Water samples sometimes spill inside a bench tray sealer. This part catches them under the rollers and is taken out for emptying.
- It must hold 300 mL with room to spare when carried.
- It lies on a flat floor between two walls 210 mm apart. Ledges 10 mm high close the front and rear, 261 mm apart.
- Liquid drips from the rollers near the middle, from their screws up to 95 mm in front of it and from drain slots up to 100 mm behind it.
- It leaves level through a front hatch 236 mm wide, whose sill is 17 mm above the floor. On the way it passes under a fixed bar, 35 mm above the floor.
- Staff wipe it with detergent or alcohol.
- Rooms are at 10 to 35 °C.
- 400 are needed a year.

Height is the tight dimension. The tray must rise about 18 mm to clear the sill, yet pass under a bar at 35 mm. At 13 mm high, the rim does so with 4 mm to spare.

I therefore use the floor area. The rim is 208 x 258 mm, which leaves 1 mm at each side wall and about 2 mm at each ledge. Two grips take 3,600 mm² of the floor. Spilt sample of 300 mL then stands 300,000 / (202 x 252 - 3,600) = 6.3 mm deep, in a tray 11.5 mm deep inside. Brimful, it holds over half a litre.

It is thermoformed polypropylene, which stands up to detergent and alcohol, and a simple tool suits 400 a year. The wall is 1.5 mm. The sides lean out by 10° so that the part leaves the tool. The bottom edge is rounded to 5 mm outside and the corners are round too, so a cloth reaches everywhere.

With a plain floor, the tray can't be lifted out properly by hand. The gaps of 1 to 2 mm round it leave no room for fingers, and the rim has no grip. It must also be kept level, because 300 mL reaches the rim at a tilt of about 2.4°. The floor therefore has two raised grips, formed in the same sheet. Recesses in the sides would let drips from the rollers' screws fall past the tray. Each grip is 60 mm long, 30 mm wide at its foot and 25 mm high, from 30 to 90 mm in front of the middle, with 20 mm for fingers between it and the long side. Its sides lean in by only 5°, so that wet fingers hold it, and its foot and top are rounded for the cloth. The fixed bar is over the middle, so the grips never pass under it, and the rollers' screws end over 20 mm above them. The lower roller comes out through the hatch first, which leaves room for the hands. Tray and liquid weigh 0.4 kg. To hold them level from 60 mm in front of the middle takes 0.4 x 9.81 x 0.06 = 0.24 N m, shared by two hands. The sheet thins where it is drawn over the grips, but each lifts only 2 N.

CAD program (FreeCAD, mm):

```python
"""Drip tray."""

from math import cos, radians, tan

import FreeCAD as App
import Part
from FreeCAD import Vector

SPAN = 105
DRIP_W, DRIP_L, DRIP_H, DRIP_T, DRIP_DRAFT = 2 * SPAN - 2, 258, 13, 1.5, 10  # holds 0.5 litre
GRIP_W, GRIP_L, GRIP_H, GRIP_DRAFT = 30, 60, 25, 5
GRIP_X, GRIP_Y = 65, -60  # leaves 20 for fingers at the long side; the front is at -y, clear of the fixed bar


def rounded_rectangle(less, z, width=DRIP_W, length=DRIP_L, corner=14):
    """The tray's outline, or a grip's, at height z, drawn in by less all round."""
    radius = corner - less
    x, y = width / 2 - corner, length / 2 - corner
    arcs = [
        Part.makeCircle(radius, Vector(cx, cy, z), Vector(0, 0, 1), start, start + 90)
        for cx, cy, start in [(x, y, 0), (-x, y, 90), (-x, -y, 180), (x, -y, 270)]
    ]
    edges = []
    for arc, following in zip(arcs, arcs[1:] + arcs[:1]):
        side = Part.makeLine(arc.Vertexes[-1].Point, following.Vertexes[0].Point)
        edges += [arc, side]
    return Part.Wire(edges)


def pan(inset, height):
    """The drip tray's outside, or with an inset its inside."""
    lean = radians(DRIP_DRAFT)
    less = (DRIP_H - inset) * tan(lean) + inset / cos(lean)
    bottom = rounded_rectangle(less, inset)
    top = rounded_rectangle(less - (height - inset) * tan(lean), height)
    body = Part.makeLoft([bottom, top], True, True)
    return body.makeFillet(
        5 - inset, [e for e in body.Edges if abs(e.CenterOfMass.z - inset) < 0.01]
    )


def grip(side, inset):
    """A grip's outside, or with an inset the hollow under it; side is -1 on the left."""
    lean = radians(GRIP_DRAFT)
    foot, top = DRIP_T - inset, GRIP_H - inset
    outlines = [
        rounded_rectangle((z - DRIP_T) * tan(lean) + inset / cos(lean), z, GRIP_W, GRIP_L, 10)
        for z in (foot, top)
    ]
    body = Part.makeLoft(outlines, True, True)
    body = body.makeFillet(
        5 - inset, [e for e in body.Edges if abs(e.CenterOfMass.z - top) < 0.01]
    )
    body.translate(Vector(side * GRIP_X, GRIP_Y, 0))
    return body


tray = pan(0, DRIP_H).cut(pan(DRIP_T, DRIP_H))
for side in (-1, 1):
    tray = tray.fuse(grip(side, 0)).cut(grip(side, DRIP_T))
for z, radius in ((DRIP_T, 5 - DRIP_T), (0, 5)):  # the sheet's bend round the grips' feet
    feet = [
        e
        for e in tray.Edges
        if abs(e.CenterOfMass.z - z) < 0.01 and abs(e.CenterOfMass.y - GRIP_Y) < GRIP_L / 2 + 1
    ]
    tray = tray.makeFillet(radius, feet)

result = tray
Part.show(result)
```
